- End of a 690 V isolating switch's insulating body; holds half a pole.
- Datum: shaft axis and pole mid-plane; x along terminals, y up, depth outward. All but the bracket repeats at 180°.
- Rotor: 28 mm hub to depth 10.7, 23 mm end to 28.5. Sprung blades sweep radius 24.4, to depth 6.5; upright ones must show.
- Terminal: 4 mm thick on the mid-plane, from (16.5, ±9.5); edges y -12.5 and 3.5 at x 34-45, the upper one notched to 5.5 mm radius round the rod; heel to -15 at x 31-38; beyond x 45 a 25 mm wide palm for an M10 lug. Stuck contacts push it sideways with 450 N.
- M5 rod at (37, 8), pulling 1 kN; its 7 mm insulating sleeve ends at depth 14.5.
- Next housing: 90 x 36 mm; 4.1 mm hole, 3.15 deep, at (29, 10.8).
- Steel bracket: 84 x 2 mm, top y 15, outer face depth 28.5.
- Possible arc chute: 30 mm wide, beyond x 9, y 15.
- Hot copper, indoors; 30,000 yearly.

This end must insulate live copper, guide the rotor and bear a lasting clamp. I compression mould it in glass-filled polyester (BMC), because a thermoplastic would creep under 1 kN a rod beside hot copper.

- Chamber, windows and chute recesses open to the seam, so a mould opening along the shaft needs no side cores.
- The chamber's radius of 25.5 mm clears the blades by about 1 mm. It breaks through the 36 mm high body, so the upright blades show.
- Each seat takes half the terminal's thickness; the seam face stays 0.15 mm back, so the rods clamp the terminals. The seat's straight edges take the 450 N.
- The rod tunnel narrows just past the sleeve and so keeps it in place.
- The rotor's 23.2 mm bore widens both ways from the parting line.
- Pockets from both sides leave a 3.5 mm web, since thick sections cure slowly.
- Two 4 mm pegs line up the next housing.

The part in FreeCAD (millimetres):

```python
"""End housing. Z = 0 is its outer end and Z = 28.5 the pole mid-plane, so depth is 28.5 - Z."""

import math

import FreeCAD as App
import Part
from FreeCAD import Vector

DRAFT, POCKET_DRAFT, PLAY, FIT = 0.5, 1, 0.3, 0.1
PITCH = 44
BODY_L, BODY_W, BODY_H, BODY_R, WALL = 145, 90, 36, 4, 3
END_L = BODY_L / 2 - PITCH
SEAM_GAP = 0.3  # the housings close on the terminals, so that the tie rods clamp these
WINDOW_W, WINDOW_FRONT, WINDOW_BACK = 15, 21, 17
RECESS_W, RECESS_FROM, RECESS_DEEP = 30, 9, 3  # above the back terminals and below the front ones
END_PARTING = RECESS_W / 2
CHAMBER_R = 25.5
HUB_BORE = 29
HUB_DEEP = 11
CAP_DEEP, RIB, CORNER_R = 8, 2, 0.6
DOWEL_AT, DOWEL_D, DOWEL_H = (29, 10.8), 4, 3
ROD_AT = (37, 8)
ROD_HOLE = 5.5
SLEEVE_HOLE = 7.6
BAR_W = 25
BAR_T = 4
BAR_TIP = 77
PAD_FROM, PAD_TO, PAD_W, LAND_FROM, LAND, NOTCH_R = 16.5, 23.5, 19, 34, 3.5, 5.5
HEEL_FROM, HEEL_TO, HEEL = 31, 38, 15
ENTRY_EDGE = ((PAD_FROM, -PAD_W / 2), (WINDOW_FRONT, -BAR_W / 2))
END_D = 23
OPENING_W = 16.2
CAM_D = 30
SHEET = 2
BRACKET_W = 84
BRACKET_TOP = 15


def inset(depth, draft=POCKET_DRAFT):
    """How far a drafted wall moves in over a depth."""
    return abs(depth) * math.tan(math.radians(draft))


def line(a, b):
    return Part.LineSegment(a, b).toShape()


def arc(a, b, c):
    return Part.Arc(a, b, c).toShape()


def outline(corners, z=0):
    """A closed wire round the corners, each given as (x, y, radius)."""
    points = [Vector(x, y, z) for x, y, r in corners]
    bends = []
    for i, at in enumerate(points):
        r = corners[i][2]
        u = (points[i - 1] - at).normalize()
        v = (points[(i + 1) % len(points)] - at).normalize()
        half = u.getAngle(v) / 2
        reach = r / math.tan(half)
        bends.append((at + u * reach, at + (u + v).normalize() * (r / math.sin(half) - r), at + v * reach))
    edges = []
    for i, bend in enumerate(bends):
        edges.append(line(bends[i - 1][2], bend[0]))
        if corners[i][2]:
            edges.append(arc(*bend))
    return Part.Wire(edges)


def patch(x0, x1, y0, y1, r=0, z=0):
    return outline([(x0, y0, r), (x1, y0, r), (x1, y1, r), (x0, y1, r)], z)


def drafted_patch(x0, x1, y0, y1, r, start, end, draft=POCKET_DRAFT):
    """A rectangular block that narrows from start to end."""
    d = inset(end - start, draft)
    return Part.makeLoft([patch(x0, x1, y0, y1, r, start),
                          patch(x0 + d, x1 - d, y0 + d, y1 - d, r - d if r else 0, end)], True, True)


def drafted_disc(d, at, start, end, draft=POCKET_DRAFT):
    return Part.makeCone(d / 2, d / 2 - inset(end - start, draft), end - start, Vector(at[0], at[1], start))


def twice(*shapes):
    """The shapes, and the same half a turn round the shaft."""
    return list(shapes) + [s.rotated(Vector(0, 0, 0), Vector(0, 0, 1), 180) for s in shapes]


def sink(piece, *pockets):
    """Cuts the pockets into the piece."""
    for pocket in pockets:
        piece = piece.cut(pocket)
    return piece


def housing_block(length):
    """The body's outside, drafted from its parting line down to Z = 0."""
    return drafted_patch(-BODY_W / 2, BODY_W / 2, -BODY_H / 2, BODY_H / 2, BODY_R, length, 0, DRAFT)


def chamber_outline(z):
    """The blades' room and its windows at a height; the draft rounds the corners between them."""
    d = inset(z)
    r, side = CHAMBER_R - d, WINDOW_FRONT - d
    a = math.acos(WINDOW_FRONT / CHAMBER_R)
    h = CHAMBER_R * math.sin(a)
    edges = []
    for turn in (1, -1):
        def at(x, y):
            return Vector(turn * x, turn * y, z)

        mid_x, mid_y = WINDOW_FRONT - d * math.cos(a / 2), h - d * math.sin(a / 2)
        round_x, round_y = r * math.cos(a), r * math.sin(a)
        edges += [
            line(at(side, -BODY_H), at(side, -h)),
            arc(at(side, -h), at(mid_x, -mid_y), at(round_x, -round_y)),
            arc(at(round_x, -round_y), at(r, 0), at(round_x, round_y)),
            arc(at(round_x, round_y), at(mid_x, mid_y), at(side, h)),
            line(at(side, h), at(side, BODY_H)),
            line(at(side, BODY_H), at(-side, BODY_H)),
        ]
    return Part.Wire(edges)


def chamber():
    """The blades' room and its two windows; behind each window a block backs the fixed contact."""
    deep = WINDOW_W / 2
    room = Part.makeLoft([chamber_outline(SEAM_GAP / 2), chamber_outline(deep)], True, True)
    block = drafted_patch(WINDOW_BACK, BODY_W, PAD_W / 2 - PLAY, BODY_W, CORNER_R, 0, deep, -POCKET_DRAFT)
    return sink(room, *twice(block))


def beside_bearing(z):
    """The outline of the coring beside the bearing, at a height."""
    d = inset(z)
    inner, outer = HUB_BORE / 2 + WALL, CHAMBER_R - CORNER_R
    low, high = -BAR_W / 2 + CORNER_R, OPENING_W / 2 - CORNER_R

    def corner(y, reach, side, up):
        """Points on a corner's arc, from the straight edge to the round one."""
        centre = Vector(math.sqrt(reach ** 2 - y ** 2), y, 0)
        across = Vector(centre).normalize() * side
        flat = Vector(0, up, 0)
        centre = centre + Vector(0, 0, z)
        r = CORNER_R - d
        return [centre + flat * r, centre + (flat + across).normalize() * r, centre + across * r]

    a = corner(low, outer - CORNER_R, 1, -1)
    b = corner(high, outer - CORNER_R, 1, 1)
    c = corner(high, inner + CORNER_R, -1, 1)
    e = corner(low, inner + CORNER_R, -1, -1)
    return Part.Wire([
        arc(*a),
        arc(a[2], Vector(outer - d, 0, z), b[2]),
        arc(*b[::-1]),
        line(b[0], c[0]),
        arc(*c),
        arc(c[2], Vector(inner + d, 0, z), e[2]),
        arc(*e[::-1]),
        line(e[0], a[0]),
    ])


def pole_side(length, pocket, journal):
    """Half a pole, from the seam at Z = 0: chamber, windows, recesses, bearing and terminal seats."""
    gap = Part.makeBox(2 * BODY_W, 2 * BODY_W, 1 + SEAM_GAP / 2, Vector(-BODY_W, -BODY_W, -1))
    return sink(
        housing_block(length),
        gap,
        chamber(),
        *twice(drafted_patch(RECESS_FROM, BODY_W, BODY_H / 2 - RECESS_DEEP, BODY_H, 0, 0, RECESS_W / 2)),
        drafted_disc(HUB_BORE, (0, 0), 0, HUB_DEEP),
        drafted_disc(journal + PLAY, (0, 0), HUB_DEEP, length, DRAFT),
        *twice(drafted_disc(SLEEVE_HOLE, ROD_AT, 0, length, DRAFT)),
        *twice(Part.makeLoft([beside_bearing(0), beside_bearing(pocket)], True, True)),  # coring
        *twice(drafted_patch(CHAMBER_R + WALL, BODY_W / 2 - BODY_R, RIB - BAR_W / 2, LAND - WALL, 1.5, 0, pocket)),
        *twice(terminal_seat()),
    )


def dowels(seam):
    """The two pegs that line up the next housing."""
    start = seam - SEAM_GAP / 2
    return twice(drafted_disc(DOWEL_D, DOWEL_AT, start, start + DOWEL_H))


def bracket_side(journal, *coring):
    """The outer part of an end housing, from its rim at Z = 0."""
    length = END_L - END_PARTING
    bore = journal / 2 + FIT
    return sink(
        housing_block(length),
        drafted_patch(-(BRACKET_W + PLAY) / 2, (BRACKET_W + PLAY) / 2, -BODY_H, BRACKET_TOP + PLAY / 2, SHEET, 0, SHEET),
        Part.makeCone(bore + inset(length, DRAFT), bore, length),
        *twice(drafted_disc(ROD_HOLE, ROD_AT, SHEET, length, DRAFT)),
        *twice(*[drafted_patch(CAM_D / 2 + RIB, *reach, 1.5, SHEET, SHEET + CAP_DEEP) for reach in coring]),
    )


def terminal_seat():
    """Its straight edges take the lug's torque, heel and shoulder a pull or push. The seat is relieved at the thin walls."""
    half, heel = BAR_W / 2, HEEL + PLAY - FIT
    points = [Vector(x, y, 0) for x, y in (
        *ENTRY_EDGE, (HEEL_FROM, -half), (HEEL_FROM, -heel), (HEEL_TO, -heel), (HEEL_TO, -half), (BAR_TIP, -half), (BAR_TIP, half),
        (BODY_W / 2, half), (BODY_W / 2, LAND), (LAND_FROM, LAND), (PAD_TO, PAD_W / 2), (PAD_FROM, PAD_W / 2))]
    rod = Vector(ROD_AT[0], ROD_AT[1], 0)

    # the terminal's outline, moved out by the fit
    corners = []
    for i, at in enumerate(points):
        before = (at - points[i - 1]).normalize()
        after = (points[(i + 1) % len(points)] - at).normalize()
        n1, n2 = Vector(before.y, -before.x, 0), Vector(after.y, -after.x, 0)
        moved = at + (n1 + n2) * (FIT / (1 + n1.dot(n2)))
        r = 0
        if (at - rod).Length > NOTCH_R + PLAY:
            r = 0.8 + FIT if before.cross(after).z > 0 else 0.8 - FIT
        corners.append((moved.x, moved.y, r))
    seat = Part.Face(outline(corners)).extrude(Vector(0, 0, BAR_T / 2))

    # the notch round the tie rod
    notch = NOTCH_R - PLAY
    seat = seat.cut(Part.makeCylinder(notch, BAR_T, rod - Vector(0, 0, 1)))
    ends = [e for e in seat.Edges
            if e.BoundBox.ZLength > BAR_T / 4
            and abs(math.hypot(e.CenterOfMass.x - rod.x, e.CenterOfMass.y - rod.y) - notch) < 0.01]
    return seat.makeFillet(FIT, ends)


x, y, rib = BRACKET_W / 2 - 0.5, BRACKET_TOP - 0.5, ROD_AT[1] / 2
bracket = bracket_side(END_D, (x, -y, -rib - RIB), (x, -rib, rib - PLAY), (ROD_AT[0] - NOTCH_R, rib + RIB, y))
pole = pole_side(END_PARTING, END_PARTING, END_D).mirror(Vector(0, 0, END_L / 2), Vector(0, 0, 1))
housing = bracket.fuse(pole)
for dowel in dowels(END_L):
    housing = housing.fuse(dowel)

result = housing.removeSplitter()
Part.show(result)
```
